- Job: joins a gripper's piston to its two jaws. It moves 4.8 mm along its axis, and each jaw must move 4 mm sideways, both ways under force.
- Datum: the rod axis and the underside of the head, jaws closed.
- Jaws: each has a slanted T-slot. Its sloping faces pass 7.08 and 10.52 mm from the axis at the datum height and lean inward going up. The slot is 8.2 mm wide, its neck 3.8 mm. The room inside the hooks reaches 3.95 mm from the axis.
- Rod bore: 7.00 mm before a thin hard coat, with a rubber seal.
- Piston: seats the rod's end 12.9 mm below the datum, held by an M3 screw.
- Headroom: 6 mm above the head's underside at full lift.
- Load: 290 N pulling, 321 N pushing.
- At assembly it is pressed down between the jaws and must find their hooks.
- Greased, 10 million strokes; 3,000 a year.

Sliding under load in both directions calls for hard, ground faces, so this is 16MnCr5: rod turned, head milled, then case-hardened, with the rod and both faces of each wing ground.

The slope follows from the travels: 4 / 4.8, or 39.8° from the axis. Two wings, 7.9 mm wide, hang on a 3.5 mm web that passes the jaws' necks. Their outer faces push the jaws apart and their inner faces pull them together. The slots beside the web are 2.6 mm wide, measured square to the slope, to admit the grinding wheel.

A 30° ramp under each wing finds the hook at assembly. The head is 5.6 mm high, inside the 6 mm room.

The rod is 6.96 mm, which leaves room for the bore's coat. Its end has a 30° lead-in for the seal and an M3 thread 6.3 mm deep. A 6.5 mm neck under the head lets the wheel run out.

The part in FreeCAD (millimetres):

```python
"""Wedge hook."""

import FreeCAD as App
import Part
from FreeCAD import Vector
from math import radians, tan

SIDES = (-1, 1)
PITCH = {1.6: 0.35, 2: 0.4, 3: 0.5, 4: 0.7, 5: 0.8}
DRILL_POINT = 140
JAW_STROKE = 4
PISTON_STROKE = 4.8
SLOPE = JAW_STROKE / PISTON_STROKE
RECESS_DEPTH = 5
LEAD_IN = 0.3
SEAL_LEAD_ANGLE = 30
ROD_BORE = 7
PILOT_HEIGHT = 0.6
PISTON_HEIGHT = 5.7
PISTON_Z = RECESS_DEPTH + PILOT_HEIGHT
DISH_DEPTH = 4.2
ROD_SEAT_DEPTH = 1.2
WEDGE_Z, WEDGE_HEIGHT, WEDGE_WIDTH, WEB_WIDTH = 18.8, 5.6, 7.9, 3.5
CORE_X, WING_IN_X, WING_OUT_X, WING_TIP_X = 3.7, 7.1, 10.5, 10  # slots 2.6 wide, for the grinding wheel
HEEL_LEAD_IN, HEEL_ANGLE = 0.6, 30  # a ramp under each wing, which finds the jaw's hooks
ROD_D, ROD_LEAD_IN = ROD_BORE - 0.04, 0.5  # with room for the bore's hard coat
ROD_LENGTH = WEDGE_Z - (PISTON_Z + PISTON_HEIGHT - DISH_DEPTH - ROD_SEAT_DEPTH)
RELIEF_D, RELIEF_WIDTH = 6.5, 0.8
ROD_THREAD = (3, 6.3, 7.8, 3.2)  # d, depth, drilled, mouth


def slope_band(inner, outer, low, high, base=0):
    """The strip (X, Z) between two wedge slopes that pass inner and outer at the height base."""
    return [(x - (z - base) * SLOPE, z) for x, z in ((inner, low), (outer, low), (outer, high), (inner, high))]


def hook_groove():
    """The groove (X, Z) in the wedge's side that takes a jaw's hook."""
    core, _, *top = slope_band(CORE_X, WING_IN_X, 0, WEDGE_HEIGHT)
    rise = HEEL_LEAD_IN / (1 / tan(radians(HEEL_ANGLE)) - SLOPE)
    return [core, (WING_IN_X + HEEL_LEAD_IN, 0), (WING_IN_X - rise * SLOPE, rise), *top]


def outline(corners, y=0):
    """The face with the corners (X, Z), at y."""
    points = [Vector(x, y, z) for x, z in corners]
    return Part.Face(Part.makePolygon(points + points[:1]))


def turned(corners):
    return outline(corners).revolve(Vector(0, 0, 0), Vector(0, 0, 1), 360)


def point_length(d):
    return d / 2 / tan(radians(DRILL_POINT / 2))


def tapped(thread):
    d, depth, drilled, mouth_d = thread
    core, lead_in = d - PITCH[d], (mouth_d - d) / 2
    mouth = [(mouth_d / 2, 0)] if lead_in else []
    return turned([(0, 0), *mouth, (d / 2, lead_in), (d / 2, depth), (core / 2, depth),
                   (core / 2, drilled), (0, drilled + point_length(core))])


def roof_outline():
    """The wedge's head (X, Z)."""
    half = [(WING_TIP_X, 0), (WING_TIP_X, (WING_OUT_X - WING_TIP_X) / SLOPE), (WING_OUT_X - WEDGE_HEIGHT * SLOPE, WEDGE_HEIGHT)]
    return half + [(-x, z) for x, z in reversed(half)]


end_r = ROD_D / 2 - ROD_LEAD_IN * tan(radians(SEAL_LEAD_ANGLE))

wedge = outline(roof_outline(), -WEDGE_WIDTH / 2).extrude(Vector(0, WEDGE_WIDTH, 0))
rim = [e for e in wedge.Edges
       if abs(e.CenterOfMass.y) > WEDGE_WIDTH / 2 - 0.01 and e.CenterOfMass.z > 0.1]
wedge = wedge.makeChamfer(LEAD_IN, rim)

for i in SIDES:
    groove = [(i * x, z) for x, z in hook_groove()]
    for j in SIDES:
        wedge = wedge.cut(outline(groove, j * WEB_WIDTH / 2).extrude(Vector(0, j * WEDGE_WIDTH, 0)))

rod = turned([(0, 0), (RELIEF_D / 2, 0), (RELIEF_D / 2, -RELIEF_WIDTH), (ROD_D / 2, -RELIEF_WIDTH),
              (ROD_D / 2, ROD_LEAD_IN - ROD_LENGTH), (end_r, -ROD_LENGTH), (0, -ROD_LENGTH)])
wedge = wedge.fuse(rod).removeSplitter()
wedge = wedge.cut(tapped(ROD_THREAD).translated(Vector(0, 0, -ROD_LENGTH)))

result = wedge
Part.show(result)
```
